Vacuum at -0.6 bar enters a printed resin gripper through two ports, and this part gives each port a durable thread for a push-in hose fitting. From the end face of the resin boss, which is 12 mm across, a smooth seat of 9.4 mm runs 8.5 mm inward, and an 8 mm air duct leads on from the middle of its floor; the fitting has an M7 x 1 thread and a seal 10 mm across, is tightened with 1.5 N m, and must not load the resin with its preload. Eighty are needed a year, for dry rooms at 5 to 40 °C.

The fitting needs a metal thread and a flat face square to it, so I turn the bush from aluminium, with face and thread in one chucking.

A flange 12 mm across and 1 mm thick stops on the boss. Between the 7.6 mm countersink and the 0.3 mm edge bevel it leaves a face out to 11.4 mm, so the 10 mm seal lies wholly on metal. The fitting clamps against that flange, and its preload runs from thread to face inside the bush.

The shank is glued in. It is 9 mm across, which leaves 1 mm of wall outside the thread and room for glue in the seat. It reaches 8 mm in, 0.5 mm short of the floor, so spare glue has somewhere to go. Its bond area is about 226 mm²; 1.5 N m at a radius of 4.5 mm is 333 N, or 1.5 MPa in the glue. A shallow knurl, not drawn, keys it.

The part in build123d (millimetres):

```python
"""Port bush. Tapped M7 right through, as a G1/8 bush would leave this boss no wall and no sealing face. The seal of an M7 fitting, 10 across,
lies wholly on the flange, and the fitting's preload stays in the metal. The shank's knurl isn't drawn.
The origin is on the flange's outer face, with z pointing out of the port; the boss's end face lies at z = -1"""

from build123d import *

M7_D = 7
BUSH_EDGE = 0.3
PORT_BUSH_D, PORT_BUSH_L, PORT_FLANGE, PORT_MOUTH = 9, 9, 1, 7.6
PORT_D = 12
DOWN = (Align.CENTER, Align.CENTER, Align.MAX)

with BuildPart() as bush:
    Cylinder(PORT_D / 2, PORT_FLANGE, align=DOWN)
    Cylinder(PORT_BUSH_D / 2, PORT_BUSH_L, align=DOWN)
    ends = bush.faces().sort_by(Axis.Z)
    chamfer(ends[0].edges() + ends[-1].edges(), BUSH_EDGE)
    CounterSinkHole(M7_D / 2, PORT_MOUTH / 2, counter_sink_angle=90)

result = bush.part
```
